- The pivot on which a robot's watering boom tilts, 14.5 degrees below level to 23 above, a few hundred times a day.
- The boom's fork is 54 mm wide outside, with cheeks 7.9 mm thick, bored 12 mm.
- Between the cheeks stands the mast's head, 36 mm wide, with a 12 mm polymer bush at each end. The bushes' middles are 26 mm apart.
- A 100 N knock across the nozzle, 1.55 m away, puts a couple of 155 N m on it.
- Dust and rain, no grease.
- It must come out in the field with simple tools, so that the boom can be taken off.
- 20 a year.

The knock bends this pin. The cheeks' middles are 46 mm apart, so each pushes with 155 / 0.046 = 3.4 kN, about 10 mm outside the bush that holds it. That is 34 N m, and in a 12 mm bar some 200 MPa. Plain S235 would be near its yield, so I take 42CrMo4, bought already quenched and tempered; it needs no heat treatment after turning.

The shank is 11.95 mm, to slide through the cheeks and turn in the bushes. A 16 mm head, 2 mm thick, stops one end. At the other a 9 mm groove, 0.2 mm beyond the 54 mm grip, takes an E-clip that a screwdriver removes. The groove lies outside the fork, where the pin carries no bending. A short chamfered end beyond it helps the pin find the second bush.

Zinc plating keeps rust away from the dry polymer.

The part in FreeCAD (millimetres):

```python
"""Boom pin."""

import FreeCAD as App
import Part
from FreeCAD import Vector

BOOM_PIN_D = 12
FORK_W = 54


def turned(corners):
    """The half section of a round piece, through corners (diameter, z)."""
    points = [Vector(diameter / 2, 0, z) for diameter, z in corners]
    return Part.Face(Part.makePolygon(points + points[:1]))


E_CLIPS = {5: (11, 0.7), 9: (18.5, 1.1)}


def pin_groove(grip, clip):
    return -grip - 0.2 - E_CLIPS[clip][1] - 0.1, -grip - 0.2


size = BOOM_PIN_D
grip = FORK_W
clip = 9

d, head, (low, high) = size - 0.05, size + 4, pin_groove(grip, clip)
end = low - size / 3
section = turned([(0, 2), (head - 1, 2), (head, 1.5), (head, 0), (d, 0), (d, high), (clip, high), (clip, low), (d, low), (d, end + 0.5),
                  (d - 1, end), (0, end)])

result = section.revolve(Vector(0, 0, 0), Vector(0, 0, 1), 360)
Part.show(result)
```
